The operator of a vacuum pot watches the batch through this cover, which also carries three fittings. The datum is the centre of its top face.
- It rests loose on a rubber ring, 260 to 302 mm across, over a rim on a 278 mm circle.
- Full vacuum loads it with 0.101 MPa. It should sag less than 4 mm and must not shatter under a dropped spanner.
- At (-103, 0): a taped R1/8 taper stud, 9.5 mm long, driven one turn past hand tight.
- At (103, 0): a G1/4 stud, 11.5 mm long. Under its shoulder, an 11 × 1.5 O-ring sits in a groove 11.36 mm in diameter and 2.15 mm wide.
- At (0, 103): a gauge's G1/4 stud, screwed 10 mm deep, with a 5 mm spigot 2 mm long that carries a 5 × 3 O-ring.

Glass and acrylic are poor company for a dropped spanner, so I use clear polycarbonate, routed from 15 mm sheet to 305 mm across. Stress at the middle is 1.27 × 0.101 × 139² / 15² = 11 MPa and the sag is about 3 mm. A 12 mm sheet would sag 6 mm.

The ports are milled and tapped in one set-up. The taper port's gauge plane lies 1.2 mm below the face, so the stud binds before its thread runs out. The vent port has a smooth 13.7 mm mouth, 2.15 mm deep, which squeezes the O-ring by 22%; a small countersink leads the ring in.

The gauge port has a flat floor at 12.3 mm for its ring, also squeezed 22%. An undercut above the floor lets the tap run out. Below it, 2.7 mm of plastic remains, pierced by a 5.5 mm passage. The outer edges have 0.5 mm chamfers.

The model, in CadQuery:

```python
"""Lid. The origin is the centre of its underside, z up; the brief's datum, the centre of the top face, is at z = 15."""

import cadquery as cq

G14 = (13.157, 1.337)  # ISO 228 G1/4, parallel: in the lid it is sealed by an O-ring
R18 = (9.728, 0.907)
TAPER = 16
G14_CORE = 11.8
R18_CORE = 8.2
EDGE_BREAK = 0.3
RELIEF = 2.15  # groove between a thread and its shoulder
LID_D, LID_T, LID_CHAMFER = 305, 15, 0.5
PORT_R = 103
PUMP_AT, GAUGE_AT, VENT_AT = (-PORT_R, 0), (0, PORT_R), (PORT_R, 0)
PUMP_THREAD_L, PUMP_SUNK = 11.2, 1.2  # the port is tapped deep, with its gauge plane under the face
VENT_GLAND_D, MOUTH_ANGLE, VENT_THREAD_L = 13.7, 60, 13.6  # the port's smooth mouth squeezes the ring 22%
GAUGE_TIP_D = 5
GAUGE_DEPTH = 10  # its flats stay clear of the lid; tape on the thread keeps it from turning
GAUGE_RING = (GAUGE_TIP_D, 3)  # round the spigot; its cord is picked at assembly, 2.5, 3 or 3.5, so that it seals with the dial faced
GAUGE_FLOOR = GAUGE_DEPTH + 0.78 * GAUGE_RING[1]  # EN 837 port: the stud squeezes the ring 22% on this floor
GAUGE_PASSAGE, UNDERCUT_D, UNDERCUT_W = 5.5, 13.5, 4.7  # the tap runs out in an undercut above the floor

lid = cq.Workplane("XY").circle(LID_D / 2).extrude(LID_T).edges("%CIRCLE").chamfer(LID_CHAMFER)

mouth = R18[0] + PUMP_SUNK / TAPER
pump_thread = cq.Solid.makeCone(
    mouth / 2,
    (mouth - PUMP_THREAD_L / TAPER) / 2,
    PUMP_THREAD_L,
    pnt=cq.Vector(*PUMP_AT, LID_T),
    dir=cq.Vector(0, 0, -1),
)
lid = lid.faces(">Z").workplane().moveTo(*PUMP_AT).hole(R18_CORE).cut(pump_thread)

lid = (
    lid.faces(">Z").workplane()
    .moveTo(*VENT_AT)
    .cboreHole(G14_CORE, G14[0], VENT_THREAD_L)
    .faces(">Z").workplane()
    .moveTo(*VENT_AT)
    .cskHole(VENT_GLAND_D, VENT_GLAND_D + 2 * EDGE_BREAK, MOUTH_ANGLE, depth=RELIEF)
)

undercut = (
    cq.Workplane("XY", origin=(*GAUGE_AT, LID_T - GAUGE_FLOOR))
    .circle(UNDERCUT_D / 2)
    .extrude(UNDERCUT_W)
)
lid = (
    lid.faces(">Z").workplane()
    .moveTo(*GAUGE_AT)
    .cboreHole(GAUGE_PASSAGE, G14[0], GAUGE_FLOOR)
    .cut(undercut)
)

result = lid
```
